- Closes the underside of a camera head and carries its two lamps.
- Datum: centre of the head's opening, lower face. Inside length is 777 mm, outside width 490 mm.
- Two inward rims, 26 mm wide, run along the long sides and can hold M4 nuts 15 mm from the outer edge.
- Cameras look down at x = −45 (36 mm lens) and x = 50 (80 × 100 mm body); they end 8 mm and 4 mm above the datum. Two optional sensors sit at x = −120 and 130; their 55 mm windows take snap-in caps when unused.
- Lamps: 600 × 40 mm, 0.7 kg each, centred on y = ±150, with M4 threads at x = ±290. They shine downward.
- It is removed from below for service and must not go back the wrong way round.
- Humid air, plants beneath.
- Sixty a year.

This is a wide, thin lid full of windows, so stiffness is the main concern. It is cut from 1.5 mm aluminium sheet. Both short ends fold up 15 mm inside the head; they are 430 mm wide, so they pass between the rims with 4 mm to spare on each side.

Each lamp shines through two windows of 270 × 30 mm instead of one long slot. The 20 mm bridge between them holds the middle of the plate, which a slot 560 mm long would cut off from its screwed edge. The lamps are screwed on at both ends and stiffen the sheet too.

The colour camera has a 60 mm hole, the depth camera an 80 × 100 mm window, and each spare sensor a 55 mm one.

Eight M4 screws hold the long sides. Their pattern is shifted 10 mm along x, so a plate turned end for end misses its nuts by 20 mm. Laser cutting makes all the openings without tools, and powder coating finishes the plate.

The part in build123d (millimetres):

```python
"""Aperture plate. Its ends are folded up inside the head, and a bridge across each lamp's window holds its middle."""

from collections import namedtuple
from build123d import *

BOTH = (-1, 1)
UP = (0, 0, 1)
BACK = (0, 1, 0)
HANGING = (Align.CENTER, Align.CENTER, Align.MAX)
CLEAR = {3: 3.4, 4: 4.5, 5: 5.5, 6: 6.6, 8: 9}
LEAD_IN = 0.5
SHEET = 1.5  # panels and shells


def square(x, y, centre=(0, 0)):
    """The four corners of a hole pattern, x by y."""
    return [(centre[0] + i * x / 2, centre[1] + j * y / 2) for i in BOTH for j in BOTH]


def row(count, pitch, middle=0):
    return [middle + (k - (count - 1) / 2) * pitch for k in range(count)]


HEAD_L = 780
HEAD_D = 490
COLOUR_X = -45
DEPTH_X = 50
DEPTH_BODY = (80, 100, 52)
SPARE_SEATS = [(-120, 0), (130, 0)]
SPARE_WINDOW = 55
LAMP_Y, LAMP_BODY, LAMP_SCREWS = 150, (600, 40, 20), (-290, 290)
APERTURE_SCREWS = [(x, s * (HEAD_D / 2 - 15)) for x in row(4, 240, 10) for s in BOTH]  # off centre: the plate goes on one way
APERTURE_FLANGE, APERTURE_FLANGE_W, LAMP_BRIDGE = 15, 430, 20
Bore = namedtuple("Bore", "at normal d depth kind counterbore countersink")
HOLE_TABLE = []  # the screw holes, without the windows


def facing(normal, points, along=None):
    """Places at the points, with z along the normal and x along a slot."""
    return [Location(Plane(p, x_dir=along, z_dir=normal)) for p in points]


def level(points, z):
    return [(x, y, z) for x, y in points]


def span(width, middle=0):
    return middle - width / 2, middle + width / 2


def holes(normal, points, d, depth, counterbore=None, countersink=0, kind="through"):
    """Holes from the face that looks along the normal. kind: through, seat (flat-bottomed) or reamed; reamed ones over 10 get a lead-in."""
    countersink = d + 2 * LEAD_IN if kind == "reamed" and d > 10 else countersink
    places = facing(normal, points)
    with Locations(*places):
        Cylinder(d / 2, depth, align=HANGING, mode=Mode.SUBTRACT)
        if counterbore:
            Cylinder(counterbore[0] / 2, counterbore[1], align=HANGING, mode=Mode.SUBTRACT)
        if countersink:
            Cone(d / 2, countersink / 2, (countersink - d) / 2, align=HANGING, mode=Mode.SUBTRACT)
    HOLE_TABLE.extend(Bore(p, normal, d, depth, kind, counterbore, countersink) for p in points)


def strip(points, t, r=None):
    """Section of a folded sheet: it lies left of the line, with square bends of radius r inside."""
    r = r or t
    line = [Vector(*p) for p in points]
    lefts = [Vector(a.Y - b.Y, b.X - a.X).normalized() * t for a, b in zip(line, line[1:])]
    other = [line[0] + lefts[0], *(p + a + b for p, a, b in zip(line[1:], lefts, lefts[1:])), line[-1] + lefts[-1]]
    with BuildSketch() as section:
        Polygon(*[(p.X, p.Y) for p in line + other[::-1]], align=None)
        for k in range(1, len(line) - 1):
            turns_left = lefts[k - 1].cross(lefts[k]).Z > 0
            for corner, outside in ((line[k], turns_left), (other[k], not turns_left)):
                fillet(section.vertices().sort_by_distance(corner)[0], r + t if outside else r)
    return section.sketch


def along_y(section, ys):
    """Extrudes an (x, z) section between two values of y."""
    extrude(Plane.XZ.offset(-ys[0]) * section, ys[1] - ys[0], dir=BACK)


LAMP_BOLTS = [(x, s * LAMP_Y) for s in BOTH for x in LAMP_SCREWS]

x, t, pane = HEAD_L / 2 - SHEET - 1, SHEET, (LAMP_BODY[0] - 40 - LAMP_BRIDGE) / 2
with BuildPart() as plate:
    along_y(strip([(-x, APERTURE_FLANGE), (-x, -t), (x, -t), (x, APERTURE_FLANGE)], t), span(APERTURE_FLANGE_W))
    with BuildSketch():
        RectangleRounded(2 * (x - 3 * t), HEAD_D - 4 * t, 3)
    extrude(amount=-t)
    with BuildSketch():
        with Locations((COLOUR_X, 0)):
            Circle(30)
        with Locations((DEPTH_X, 0)):
            RectangleRounded(*DEPTH_BODY[:2], 8)
        with Locations(*SPARE_SEATS):
            Circle(SPARE_WINDOW / 2)
        with Locations(*square(pane + LAMP_BRIDGE, 2 * LAMP_Y)):
            RectangleRounded(pane, LAMP_BODY[1] - 10, 4)
    extrude(amount=-t, mode=Mode.SUBTRACT)
    holes(UP, level(APERTURE_SCREWS + LAMP_BOLTS, 0), CLEAR[4], SHEET)

result = plate.part
```
